In a robotic mower the cutter hangs on two links and rests by its weight, 10 N with shocks of 50 N, on a helical flight that sets its height; this piece joins the motor cup's top to the upper link and to the flight. Measured from the cup's axis and top face, the cup is 59 mm across with three 3.5 mm screws on a 20 mm radius, one of them straight ahead, the mark of its moulding gate in the middle, and a cable grommet in a 16 mm hole 15.5 mm behind the axis, its flange 19 mm across and 1.5 mm proud. A rubber cuff of 62 mm outside diameter, with a lip 0.3 mm proud of the top face, must be clamped. The link turns on a 6 mm cross pin 11 mm up, its outer faces at ±59. The flight, 22 mm in radius on a 7.4 mm hub, turns 74 mm ahead, its top 1 mm up; it falls 40 mm in 288 degrees, and the cutter drifts 6.6 mm towards it as it sinks. A cover lies 28 mm up; 100,000 a year.

The finger's length follows from the drift. At the highest setting it must overlap the flight, which begins 52 mm ahead of the cup's axis; at the lowest it must miss the hub, which allows 60 mm. I end it at 56 mm.

It is 4 mm wide and 9 mm deep with a rounded underside, so it lies on the slope of the flight without an edge. A 50 N shock on the tip, 22 mm ahead of the plate's edge, gives 50 x 22 / 45 = 24 MPa, with the rounding taken off the section. At the lowest setting the tip rests 11.4 mm from the flight's axis, where the slope is 40 / 5.03 / 11.4 = 0.7. Without friction it pushes the finger sideways with 35 N, which adds 35 x 22 / 20 = 39 MPa. Together that is at most 63 MPa, against some 100 MPa for moist PA6-GF30, so the moulded finger holds. Two ribs tie its root to the plate. The finger only rests, so the cutter can ride up over a hump.

The plate is 3 mm thick and presses the cuff's lip into the cup. Its rim reaches 4 mm down, flares at the mouth, and squeezes the cuff from outside. A bar across it ends in two ears at 59.4 to 63.6 mm, just outside the link, with 6.2 mm holes for the pin. A 20 mm hole clears the grommet.

CAD program (build123d, mm):

```python
"""Yoke. It carries the upper link's pin and clamps the rubber cuff on the cup. Its finger rests on the helical flight, so the cutter rides up over a hump and drops back.

x and y count from the cup's axis, +x to the rear; z counts from the floor, with the cup's top face at 173 in the highest setting.
CUTTER_X and CAM_X are the places of the cup's and the flight's axes along the mower.
"""

import math
from build123d import *

DRAFT = 1.0
SIDES = (-1, 1)  # left, right
CLEAR = {2.9: 3.4, 3.5: 4.2, 4.2: 5.0}
CUTTER_X = -154
LARGE_WAY = 16
CUP_R = 30
CUP_TOP = 173
YOKE_BOLT_R = 20
CARRIER_PIN_Z = (90, 184)
LINK_Y = (50, 59)
EAR_Y = (59.4, 63.6)
EAR_BORE = 6.2
CAM_X = -228
FINGER_Z = CUP_TOP + 1
FINGER = (4, 9)
FINGER_TIP = 18


def tan(degrees):
    return math.tan(math.radians(degrees))


def polar(r, degrees):
    return r * math.cos(math.radians(degrees)), r * math.sin(math.radians(degrees))


def outline(points, grow=0.0, z=0.0):
    """A polygon through (x, y) or (x, y, corner radius), grown all round."""
    corners = [Vector(p[0], p[1], z) for p in points]
    turn = math.copysign(1, sum(a.X * b.Y - b.X * a.Y for a, b in zip(corners, corners[1:] + corners[:1])))
    spots = []
    for k, (p, c) in enumerate(zip(points, corners)):
        u, v = (c - corners[k - 1]).normalized(), (corners[(k + 1) % len(points)] - c).normalized()
        bend = math.atan2(u.cross(v).Z, u.dot(v))
        c = c + Vector(u.Y + v.Y, -u.X - v.X).normalized() * (turn * grow / math.cos(bend / 2))
        if len(p) < 3 or not p[2]:
            spots.append([c])
            continue
        r = max(p[2] + grow * turn * math.copysign(1, bend), 0.3)
        leg = r * math.tan(abs(bend) / 2)
        spots.append([c - u * leg, c + (v - u).normalized() * (r / math.cos(bend / 2) - r), c + v * leg])
    edges = []
    for here, there in zip(spots, spots[1:] + spots[:1]):
        if len(here) == 3:
            edges.append(Edge.make_three_point_arc(*here))
        if (there[0] - here[-1]).length > 1e-6:
            edges.append(Edge.make_line(here[-1], there[0]))
    return Wire(edges)


def oblong(x0, x1, y0, y1, r=0.0):
    return [(x0, y0, r), (x1, y0, r), (x1, y1, r), (x0, y1, r)]


def stepped(points, *levels, on=Plane.XY):
    """The outline carried through levels (z, grow)."""
    return on * Solid.make_loft([outline(points, grow, z) for z, grow in levels], ruled=True)


def drafted(points, z0, z1, draft=DRAFT, grow=0.0, on=Plane.XY):
    """The outline at z0, narrowing toward z1."""
    if not draft:
        return on * Solid.extrude(Face(outline(points, grow, z0)), (0, 0, z1 - z0))
    return stepped(points, (z0, grow), (z1, grow - abs(z1 - z0) * tan(draft)), on=on)


SIDE_VIEW = Plane((0, 0, 0), x_dir=(1, 0, 0), z_dir=(0, -1, 0))  # (x, z), toward the left
REAR_VIEW = Plane.YZ  # (y, z), toward the rear


def profile_cut(points, grow=0.0):
    """A side profile, right across the mower."""
    return drafted(points, -300, 300, 0, grow, SIDE_VIEW)


def peg(x, y, d, z0, z1, draft=0.6, on=Plane.XY):
    """A round boss or hole, d across at z0, narrowing toward z1."""
    at, h = Plane((x, y, z0), x_dir=(1, 0, 0), z_dir=(0, 0, z1 - z0)), abs(z1 - z0)
    return on * (Solid.make_cone(d / 2, d / 2 - h * tan(draft), h, at) if draft else Solid.make_cylinder(d / 2, h, at))


def turned(profile, x=0.0, y=0.0):
    """A profile (r, z) or (r, z, corner radius) turned about an upright axis."""
    return Pos(x, y) * Solid.revolve(SIDE_VIEW * Face(outline(profile)), 360, Axis.Z)


def holes(places, d, z0, z1, draft=0.0):
    return [peg(x, y, d, z0, z1, draft) for x, y, *_ in places]


def rib(a, b, thick, z0, z1, draft=0.6):
    """A straight rib from a to b, thick at z0 and thinner at z1."""
    n = (Vector(b) - Vector(a)).normalized() * (thick / 2)
    return drafted([(p[0] + s * n.Y, p[1] - s * n.X) for p, s in ((a, 1), (b, 1), (b, -1), (a, -1))], z0, z1, draft)


def one(shape):
    """The largest solid of a result."""
    return max((s for part in (shape if isinstance(shape, list) else [shape]) for s in part.solids()), key=lambda s: s.volume)


def ring_spots(r, count, first=45):
    return [polar(r, first + 360 * k / count) for k in range(count)]


CUP_GROMMET = (15.5, 0)


def ear(x, z, base, side):
    """A lug with a pin hole at x, z that stands on the level base."""
    tip = z + math.copysign(6.2, z - base)
    lug = profile_cut([(x - 7, base), (x + 7, base), (x + 6.2, tip, 6), (x - 6.2, tip, 6)]) & drafted(oblong(x - 9, x + 9, side * EAR_Y[0], side * EAR_Y[1]), base, 2 * tip - base, 0.55)
    return one(one(lug).cut(peg(x, z, EAR_BORE, -side * LINK_Y[0], -side * (EAR_Y[1] + 1), 0, SIDE_VIEW)))


tip, root, r, top, crest = CAM_X + FINGER_TIP - CUTTER_X, 1 - CUP_R, FINGER[0] / 2, CUP_TOP + 3, FINGER_Z + FINGER[1]
section = [(-r, FINGER_Z, r - 0.05), (r, FINGER_Z, r - 0.05), (r, top), (r - 0.12, crest), (0.12 - r, crest), (-r, top)]
finger = drafted(section, tip - 1, root + 1, 0, 0, REAR_VIEW) & profile_cut([(tip + 0.1, FINGER_Z - 1), (root, FINGER_Z - 1), (root - 0.3, crest + 1), (root - 6, crest + 1), (tip + 0.2, crest - 4), (tip, top)])
with BuildPart() as yoke:
    add([peg(0, 0, 2 * CUP_R + 7.6, top, CUP_TOP - 4, 1), drafted(oblong(-7, 7, -EAR_Y[1], EAR_Y[1]), CUP_TOP, top, 0), *(ear(0, CARRIER_PIN_Z[1], CUP_TOP + 1, s) for s in SIDES)])
    add([one(finger), *(rib((root - 2, 0), (-12, s * 12), 2.4, top - 1, crest - 1) for s in SIDES)])
    add([turned([(0, CUP_TOP - 5), (CUP_R + 1.9, CUP_TOP - 5), (CUP_R + 0.8, CUP_TOP - 3), (CUP_R + 0.7, CUP_TOP), (0, CUP_TOP)]),
         *holes(ring_spots(YOKE_BOLT_R, 3, 180), CLEAR[3.5], CUP_TOP - 1, top + 1), peg(*CUP_GROMMET, LARGE_WAY + 4, CUP_TOP - 1, top + 1, 0)], mode=Mode.SUBTRACT)
    add(peg(0, 0, 5, CUP_TOP - 1, CUP_TOP + 0.8), mode=Mode.SUBTRACT)  # clears the cup's gate

result = one(yoke.part)
```
